A demolition tool hangs on its robot by two pins, held between a pair of upright cheeks on the back of a steel adapter plate; 80 cheeks are made a year. Measured back from that plate's rear face and up from the tool's axis, the pins are at (99, -102) and (152, 112), and each runs in a steel boss with a 49.7 mm spigot, 15 mm long, and a 66 mm collar outside. The plate offers a straight seat from 161 mm below the axis to 200 mm above. When the tool cuts on one side only, one cheek sees 75 kN at a pin and 9.5 kN m of bending near the plate, outdoors and under falling rubble.

The main loads lie in the cheek's plane, so a flat plate suits: 15 mm S355, laser-cut in one go with its holes, and the same piece for both sides. It is welded to the adapter plate along 344 mm.

The boss seats are 50 mm, which gives the spigots 0.3 mm for welding. At a seat, 75 kN / (50 × 15) = 100 MPa.

A window 138 mm high, 56 mm wide at the top and narrower below, takes out steel between the two pins' load paths. The section through it is the weakest in bending, and still has about 195 cm³: 9.5 kN m / 195 cm³ = 49 MPa. The window's corners have 10 mm radii. The outline follows the two bosses and runs on behind the upper pin as a horn.

CAD program (build123d, mm):

```python
"""Adapter cheek. The origin is on the tool's axis, 70 in front of the adapter plate's rear face; x runs forward and y up."""

from build123d import *

SPACER_T = 50
ADAPTER_T = 20
CHEEK_U = -SPACER_T - ADAPTER_T
CHEEK_T = 15
CHEEK = [(CHEEK_U, -153, 0), (CHEEK_U, 191, 0), (-254, 199, 90), (-325, 150, 60), (-335, 92, 60), (-325, 58, 5), (-312, 60, 5), (-315, 90, 12),
         (-277, 101, 14), (-235, 52, 20), (-240, 20, 40), (-212, -53, 30), (-222, -152, 52)]
CHEEK_WINDOW = [(-90, -2, 10), (-90, 136, 10), (-146, 136, 10), (-116, -2, 10)]
CARRIER_PINS = [(-169, -102), (-222, 112)]
BOSS_SEAT = 50


def outline(corners):
    """A polygon of corners (x, y, radius)."""
    with BuildSketch(mode=Mode.PRIVATE) as sketch:
        with BuildLine():
            Polyline([c[:2] for c in corners], close=True)
        make_face()
        for x, y, radius in corners:
            if radius:
                fillet(sketch.vertices().sort_by_distance((x, y, 0))[0], radius)
    face = sketch.face()
    return face if face.normal_at().Z > 0 else -face


with BuildPart() as cheek:
    with BuildSketch():
        add(outline(CHEEK))
        add(outline(CHEEK_WINDOW), mode=Mode.SUBTRACT)
    extrude(amount=CHEEK_T)
    with Locations(*CARRIER_PINS):
        Hole(BOSS_SEAT / 2)

result = cheek.part
```
